The operator's button box needs a stand on the worktop. The box is 172 wide, 170 high and 100 deep. The middle of its back should be about 190 mm above the worktop, and it leans back 25° so that the buttons face a standing operator. Four M4 holes in its back are at ±70 across and ±68 in height from its middle.

In the 6.35 mm thick worktop are four M5 threads, in two rows 26 mm apart, 140 mm between the threads of a row. The box's middle is 4 mm to the operator's left of the middle between them. The box's side of the stand may come up to 30 mm in front of the front row.

The worst load is a slap on the stop button: 200 N square to the box, 54 mm above and 62 mm to the left of its middle. The stand mustn't stay bent. Cables leave at the bottom of the box. Two a year, indoors, and hands touch the edges.

One bent sheet can be foot, upright and back plate at once, with no joints to work loose. 5052-H32 takes the bends without cracking: the inner radius is 7.5 mm on a 4.76 mm sheet. The blank is laser-cut, then bent, tapped and tumbled, so no sharp edge meets a hand.

The slap sets the thickness. Taken at mid-width, it acts 233 mm from the front screw row, where two holes leave 164 mm of the 175 mm width: 200 × 233 / (164 × 4.76² / 6) = 75 MPa, under half of what the alloy bears before it stays bent. The twist from the button's offset is to be tested.

The foot runs back under the leaning box, so the slap presses its rear edge onto the worktop. The first bend is 90°, 85 mm of upright follows, and a second bend of 25° gives the lean. The last leg, 188 mm long, has four M4 threads for the box's screws.

The part in build123d (millimetres):

```python
"""Box stand. It is built with the worktop at z = 0 and the foot's rear edge at y = 0; y runs toward the operator, so the front screw row is at y = 36."""

import math
from collections import namedtuple
from functools import cache
from itertools import product as combinations
from typing import NamedTuple
from build123d import *

UP = (0, 0, 1)
REAR = (0, 1, 0)
PITCH = {3: 0.5, 4: 0.7, 5: 0.8, 6: 1, 8: 1.25, 10: 1.5, 12: 1.75}  # ISO 261
CLEARANCE = {3: 3.4, 4: 4.5, 5: 5.5, 6: 6.6, 8: 9}  # ISO 273
COUNTERBORE = {3: 6.5, 4: 8, 5: 10, 6: 11, 8: 15}  # DIN 974
FLAT_HEAD = 2.24  # ISO 10642: head over shank
DIAMOND_PINS = {6: (8, 9, 8), 8: (10, 10, 10)}  # for each hole: the shank's diameter and length, and the head's length
Fold = namedtuple("Fold", "t r width legs angles")  # bent sheet: straight legs, and the angles between them


class Screws(NamedTuple):
    """A set of like screws or dowels. The points lie where the two pieces meet, out is the way to the heads, and grip is the length under a head."""

    head: str
    m: float
    length: float
    grip: float
    frame: Location
    points: list
    out: tuple
    diamond: bool = False  # the last of these dowels is a diamond pin

    @property
    def piece(self):
        return f"Dowel {self.m}x{self.length}" if self.head == "dowel" else f"{self.head.title()} screw M{self.m}x{self.length}"

    def seen_from(self, frame):
        """The points and the way out, in another frame."""
        change = frame.inverse() * self.frame
        return [point(change, p) for p in self.points], direction(change, self.out)


def point(frame, p):
    return (frame * Pos(*p)).position


def direction(frame, way):
    return point(frame, way) - frame.position


def facing(origin, normal, x_dir=None):
    """A place whose z axis is the normal."""
    return Plane(origin=origin, x_dir=x_dir, z_dir=normal).location


def pair(half):
    return (-half, half)


def grid(*axes):
    """All points with these coordinates; each is one number or several."""
    return list(combinations(*(a if isinstance(a, (tuple, list, range)) else (a,) for a in axes)))


def legs(fold):
    """The frame of each leg of a bent sheet: on its underside, at its start, with y along it."""
    frames = [Location()]
    for length, angle in zip(fold.legs, fold.angles):
        pivot = fold.t + fold.r if angle > 0 else -fold.r
        frames.append(frames[-1] * Pos(0, length, pivot) * Rot(X=angle) * Pos(Z=-pivot))
    return frames


HEIGHT = 800
TABLE = Pos(Z=HEIGHT)  # on the worktop
TUBE = 35
TUBE_WALL = 3
SLEEVE_HOLE = 14.5
STAND = Fold(4.76, 7.5, 175, (47, 85, 188), (90, 25))
STAND_PLACE = TABLE * Pos(420, 432) * Rot(Z=-30) * Pos(Y=59) * Rot(Z=180)
STAND_SCREWS = Screws("button", 5, 12, STAND.t, STAND_PLACE, grid(pair(70), (10, 36), 0), UP)
BOX = STAND_PLACE * legs(STAND)[2] * Pos(4, 98) * Rot(Y=180)  # on the box's floor, z toward the operator
BOX_WALL = 3
BOX_SCREWS = Screws("button", 4, 8, BOX_WALL, BOX, grid(pair(70), pair(68), 0), UP)
Cut = namedtuple("Cut", "how d depth")  # how: drill, flat, sink, tap, ream or bore; depth from the mouth
Drilling = namedtuple("Drilling", "cuts through lead pitch", defaults=(False, 0, None))


def plain(d, depth):
    return Drilling((Cut("drill", d, depth),), True)


def tapped(m, depth, through=False, pitch=None):
    pitch = pitch or PITCH[m]
    core = round(m - pitch + 0.01, 1)
    return Drilling((Cut("tap", m, depth), Cut("drill", core, depth if through else round(depth + 3 * pitch, 1))), through, 0, pitch)


def reamed(d, depth, through=False):
    return Drilling((Cut("ream", d, depth), Cut("drill", d - (0.5 if d > 13 else 0.2 if through else 0.1), depth if through else depth + 1)), through, 0.3)


@cache
def hole_shape(drilling):
    first = drilling.cuts[0]
    outline, reached = [(0, 0), (first.d / 2 + drilling.lead, 0)], drilling.lead
    for cut in drilling.cuts:
        if cut.how == "sink":
            reached = cut.depth
        elif cut.depth > reached:
            outline += [(cut.d / 2, -reached), (cut.d / 2, -cut.depth)]
            reached = cut.depth
    with BuildPart() as hole:
        turned(list(dict.fromkeys(outline + [(0, -reached)])))
    return hole.part


class HoleTable:
    """Puts the holes into a piece that stands in the given frame, and lists them as its drawing does."""

    def __init__(self, builder, frame=Location()):
        self.builder, self.frame, self.blank, self.rows = builder, frame, builder.part, []

    def add(self, drilling, mouths, normal):
        shape = hole_shape(drilling)
        with Locations(*(facing(mouth, normal) for mouth in mouths)):
            add(shape, mode=Mode.SUBTRACT)
        self.rows += [(drilling, Vector(mouth), Vector(normal)) for mouth in mouths]

    def clear(self, screws, t, only=slice(None)):
        """The holes that these screws pass, in a wall t thick."""
        points, out = screws.seen_from(self.frame)
        shank = Cut("drill", CLEARANCE[screws.m], t)
        if screws.head == "dowel":
            drilling = reamed(screws.m, t, True)
        elif screws.head == "flat":
            head = round(FLAT_HEAD * screws.m + 0.1, 1)
            drilling = Drilling((Cut("sink", head, (head - shank.d) / 2), shank), True)
        elif screws.grip < t - 0.01:
            drilling = Drilling((Cut("flat", COUNTERBORE[screws.m], round(t - screws.grip, 2)), shank), True)
        else:
            drilling = Drilling((shank,), True)
        self.add(drilling, [p + out * t for p in points[only]], out)

    def tap(self, screws, t=None, only=slice(None)):
        """The holes that hold these screws or dowels: blind, or through a wall t thick."""
        points, out = screws.seen_from(self.frame)
        inside = screws.length - screws.grip
        if screws.diamond:
            d, shank, _ = DIAMOND_PINS[screws.m]
            self.add(Drilling((Cut("ream", d, shank), Cut("drill", d - 0.2, shank + 1)), lead=0.3), [points.pop()], out)
        if not points:
            return
        if screws.head == "dowel":
            drilling = reamed(screws.m, t or inside + 1, bool(t))
        else:
            drilling = tapped(screws.m, t or math.ceil(inside + 1.5 * PITCH[screws.m]), bool(t))
        self.add(drilling, points[only], out)

    def sleeve(self, bolts, only=slice(None)):
        """Through a tube: wide in the near wall for the sleeve, and to the bolt's size in the far one."""
        points, out = bolts.seen_from(self.frame)
        self.add(Drilling((Cut("drill", SLEEVE_HOLE, TUBE_WALL), Cut("drill", CLEARANCE[bolts.m], TUBE)), True), [p + out * TUBE for p in points[only]], out)

    def behind(self, bolts, t, d=None):
        """The holes of the piece that lies between the joint and the nuts."""
        points, out = bolts.seen_from(self.frame)
        self.add(plain(d or CLEARANCE[bolts.m], t), points, out)

    def set_screws(self, screws, wall, into_bore=True):
        """Tapped holes through a wall, and a little way on into the bore that they meet."""
        points, out = screws.seen_from(self.frame)
        self.add(tapped(screws.m, wall + 2.2) if into_bore else tapped(screws.m, wall, True), [p + out * wall for p in points], out)

    def finished(self, **notes):
        part = self.builder.part
        vars(part).update(blank=self.blank, holes=self.rows, **notes)
        return part


def turned(outline, mode=Mode.ADD):
    """Revolves an outline of (radius, z) about z."""
    with BuildSketch(Plane.XZ) as sketch:
        Polygon(*outline, align=None)
    revolve(sketch.sketch, Axis.Z, mode=mode)


def folded(fold):
    frames = legs(fold)
    with BuildSketch(Plane.YZ) as sketch:
        with BuildLine():
            flat = lambda frame, y, z: tuple(point(frame, (0, y, z)))[1:]
            for frame, length, angle, following in zip(frames, fold.legs, fold.angles + (0,), frames[1:] + [None]):
                for z in (0, fold.t):
                    Line(flat(frame, 0, z), flat(frame, length, z))
                    if angle:
                        TangentArc(flat(frame, length, z), flat(following, 0, z), tangent=tuple(direction(frame, REAR))[1:])
            Line(flat(frames[0], 0, 0), flat(frames[0], 0, fold.t))
            Line(flat(frames[-1], fold.legs[-1], 0), flat(frames[-1], fold.legs[-1], fold.t))
        make_face()
    extrude(sketch.sketch, fold.width / 2, both=True)


def bracket(fold, place, passing, holding=()):
    """A bent sheet with the screws that pass it, and those that it holds."""
    with BuildPart() as sheet:
        folded(fold)
        holes = HoleTable(sheet, place)
        for screws in passing:
            holes.clear(screws, fold.t)
        for screws in holding:
            holes.tap(screws, fold.t)
    return holes.finished(fold=fold)


@cache
def make_box_stand():
    return bracket(STAND, STAND_PLACE, [STAND_SCREWS], [BOX_SCREWS])


result = make_box_stand()
```
